The front of a driverless cart needs a wall that wraps round from one flank to the other, carries a bumper and lets a laser scanner look out.

Positions are from the floor under the drive axle: x forward, y across, z up.
- Side frames: outer faces at y = ±298, one M5 thread each at x = 403, z = 38.
- Side skins end at x = 360, with their lower edge at z = 25.
- Top sheet: welded on at z = 180, front edge at x = 655, corners of 45 mm radius. A cabinet stands at z = 180 over everything behind x = 447.
- Bumper: M6 screws at y = -200, 0 and 200, z = 74; a cable grommet for a 12 mm hole at y = 130.
- Scanner: axis at x = 605, window from z = 122 to 150, view at least 75 degrees to each side.
- At a ramp's foot the floor reaches z = 20 at x = 361 and 41 at x = 655.

Yearly need: 60.

One strip of 2 mm DC01 makes the whole wall: laser-cut flat, then rolled at two corners to a 45 mm outer radius that matches the top sheet. Its inner faces are 596 mm apart and lie on the side frames.

The ramp shapes the lower edge. It starts at z = 25 in line with the skins, rises 1 in 10 to z = 50 at x = 610, and runs level to the front. That keeps at least 5 mm above the ramp everywhere and 9 mm at the front. A straight edge at 25 would strike.

The scanner looks through a slot 480 mm wide, from z = 116 to 150. Its axis is 50 mm behind the sheet's outer face, so it sees atan(240/50) = 78 degrees to each side.

Behind x = 447 the upper edge is 0.5 mm lower, so that the wall slides under the cabinet. Bumper, grommet and frame holes are cut in the same blank.

The part in FreeCAD (millimetres):

```python
"""Nose wall."""

import FreeCAD as App
import Part
from FreeCAD import Vector

CLEAR = {3: 3.4, 4: 4.5, 5: 5.5, 6: 6.6, 8: 9, 10: 11}  # clearance holes, ISO 273
HALF_W = 300
SKIN_END_X = 360
SKIRT_Z = 25
DECK_Z = 180
SKIN_T = 2
NOSE_X = 655
NOSE_R = 45
NOSE_Z = 50  # the lower edge rises to this, and clears the foot of a 5 degree ramp by 9
NOSE_SLOT = (240, 116, 150)  # half width, lower and upper edge
NOSE_BOLT = (403, 38)
BUMPER_Z = 74
BUMPER_SCREWS = (-200, 0, 200)
BUMPER_LEAD_Y = 130
LEAD_GROMMET = (12, 6)
SEAM_X = 447


def block(x0, x1, y0, y1, z0, z1):
    return Part.makeBox(x1 - x0, y1 - y0, z1 - z0, Vector(x0, y0, z0))


def nose_block(x1, half_w, r):
    """A block from the start of the wall to x1, with its two upright front edges rounded."""
    body = block(start, x1, -half_w, half_w, SKIRT_Z, DECK_Z)
    corners = [e for e in body.Edges if e.BoundBox.ZLength > 1 and e.CenterOfMass.x > x1 - 0.01]
    return body.makeFillet(r, corners)


def nose_hole(d, y, z):
    return Part.makeCylinder(d / 2, SKIN_T, Vector(NOSE_X - SKIN_T, y, z), Vector(1, 0, 0))


start = SKIN_END_X + 1
wall = nose_block(NOSE_X, HALF_W, NOSE_R).cut(nose_block(NOSE_X - SKIN_T, HALF_W - SKIN_T, NOSE_R - SKIN_T))
wall = wall.cut(block(start, SEAM_X, -HALF_W, HALF_W, DECK_Z - 0.5, DECK_Z))  # passes under the cabinet

# the rising lower edge, cut 1 past the front and the sides
side = -HALF_W - 1
rise = Part.Face(Part.makePolygon([
    Vector(SKIN_END_X, side, SKIRT_Z),
    Vector(NOSE_X + 1, side, SKIRT_Z),
    Vector(NOSE_X + 1, side, NOSE_Z),
    Vector(NOSE_X - NOSE_R, side, NOSE_Z),
    Vector(SKIN_END_X, side, SKIRT_Z),
]))
wall = wall.cut(rise.extrude(Vector(0, 2 * (HALF_W + 1), 0)))

half_slot, slot_z0, slot_z1 = NOSE_SLOT
slot = block(NOSE_X - SKIN_T, NOSE_X, -half_slot, half_slot, slot_z0, slot_z1)
slot = slot.makeFillet(5, [e for e in slot.Edges if e.BoundBox.XLength > 1])
wall = wall.cut(slot)

for y in BUMPER_SCREWS:
    wall = wall.cut(nose_hole(CLEAR[6], y, BUMPER_Z))
wall = wall.cut(nose_hole(LEAD_GROMMET[0], BUMPER_LEAD_Y, BUMPER_Z))

bolt_x, bolt_z = NOSE_BOLT
wall = wall.cut(Part.makeCylinder(CLEAR[5] / 2, 2 * HALF_W, Vector(bolt_x, -HALF_W, bolt_z), Vector(0, 1, 0)))

result = wall.removeSplitter()
Part.show(result)
```
